- Lower pivot of a guide link that keeps a walking robot's foot level.
- The link is two 3 mm steel strips, inner faces 16 apart, each with a 17.2 mm hole for this piece.
- Two flanged bronze bushes, 8 x 12 x 8 with flanges 16 x 2, go in from both ends. Over their flanges they must measure 29.
- The pivot must lie 450 ±0.05 from the link's upper one, the same as on the leg beside it, or the sole tilts.
- Load: 400 N along the link, either way, while it rocks about 10 degrees each way.
- Quantity: six a year.

A plain round piece between two strips is quickest to turn from bar, and mild steel welds to them. It is 25 mm long, so the two bush flanges bring it to 29 mm.

The middle 16 mm is 19 mm in diameter and the ends are 17 mm. The 1 mm shoulders set the distance between the strips without a spacer, and 1.5 mm of each end stands out beyond its strip for the weld.

The 12 mm bore takes both bushes and leaves a 2.5 mm wall. Welding would pull a finished bore out of place by more than the 0.05 mm allowed. The piece is therefore welded in solid, then drilled and reamed in a jig located from the upper pivot. A 0.5 mm chamfer leads the bushes in. At 400 N they see 400 / (2 x 8 x 8) = 3 MPa.

The model, in build123d:

```python
"""Link foot boss."""

from build123d import *

LEAD_IN = 0.5
SMALL_BUSH = (8, 12, 8, 16, 2)
BOSS_L = 40
FOOT_BOSS_D = 17
LINK_BOSS_L, LINK_GAP, LINK_SHOULDER = 25, 16, 1  # the strips stand against shoulders on the bosses
UP = (Align.CENTER, Align.CENTER, Align.MIN)


def stepped(steps, start=0):
    """A turned piece along Z from its steps (diameter, length)."""
    with BuildPart(mode=Mode.PRIVATE) as turned:
        for d, length in steps:
            with Locations((0, 0, start)):
                Cylinder(d / 2, length, align=UP)
            start += length
    return turned.part


def end_rims(part):
    """The circular edges of both end faces."""
    levels = part.edges().filter_by(GeomType.CIRCLE).group_by(Axis.Z)
    return levels[0] + levels[-1]


def link_boss_steps(d):
    return [(d, (LINK_BOSS_L - LINK_GAP) / 2), (d + 2 * LINK_SHOULDER, LINK_GAP), (d, (LINK_BOSS_L - LINK_GAP) / 2)]


steps = link_boss_steps(FOOT_BOSS_D)
bore = SMALL_BUSH[1]

with BuildPart() as boss:
    add(stepped(steps))
    Cylinder(bore / 2, BOSS_L, align=UP, mode=Mode.SUBTRACT)
    chamfer(end_rims(boss), LEAD_IN)

result = boss.part
```
